A welding torch lies in a half-round saddle at the end of a robot. We need the upper half of the clamp. Operators take it off to change the torch, so it should need one ordinary hex key and no loose nuts.

- Torch grip: 38 mm across, plain. Datum is its axis.
- The saddle is 30 mm long and 60 mm wide, and its top lies 1 mm below the axis. It has two M4 threads, 10 mm deep, at ±24 mm, halfway along.
- The torch must not turn when 100 N pushes on its nozzle, 56 mm off the axis: 5.6 N m.
- The clamp must still grip a torch that is slightly undersize.
- Spatter, dust and heat from the weld.
- Yearly need: 1,500.

The shape is the same all along the torch, so it is milled from 6061-T6 bar standing on end: outline and half-round in one holding. Then it is faced, drilled and anodised. It is 30 mm long and 60 wide, like the saddle.

Its underside stays 1 mm above the axis. Together with the saddle that leaves a 2 mm gap, so the screws always pull on the torch, even on a small one.

Two M4 screws at 3.5 kN each press with 7 kN. With friction of 0.15 on both halves they hold 2 × 0.15 × 7 × 19 = 40 N m, seven times what the nozzle asks.

The heads are sunk to 9 mm above the axis, out of the spatter, and rest on 8 mm of metal. An M4 × 16 then enters the saddle by 6 mm. The crown is 7 mm thick over the torch, and the upper corners are cut off at a slant, where they would only add weight.

The model, in FreeCAD:

```python
"""Torch cap."""

import FreeCAD as App
import Part
from FreeCAD import Vector

TORCH_GRIP = (190, 220)
TORCH_D = 38
TORCH_CLAMP_SCREWS = [(sum(TORCH_GRIP) / 2, s * 24) for s in (-1, 1)]

CAP_OUTLINE = [(-30, 1), (30, 1), (30, 15), (14, 26), (-14, 26), (-30, 15)]

start, end = TORCH_GRIP
points = [Vector(start, y, z) for y, z in CAP_OUTLINE]
profile = Part.Face(Part.makePolygon(points + points[:1]))
cap = profile.extrude(Vector(end - start, 0, 0))
cap = cap.cut(Part.makeCylinder(TORCH_D / 2, end - start, Vector(start, 0, 0), Vector(1, 0, 0)))

for x, y in TORCH_CLAMP_SCREWS:
    head = Part.makeCylinder(8 / 2, 17, Vector(x, y, 26 - 17))
    screw = Part.makeCylinder(4.5 / 2, 8, Vector(x, y, 9 - 8))
    cap = cap.cut(head).cut(screw)

result = cap.removeSplitter()
Part.show(result)
```
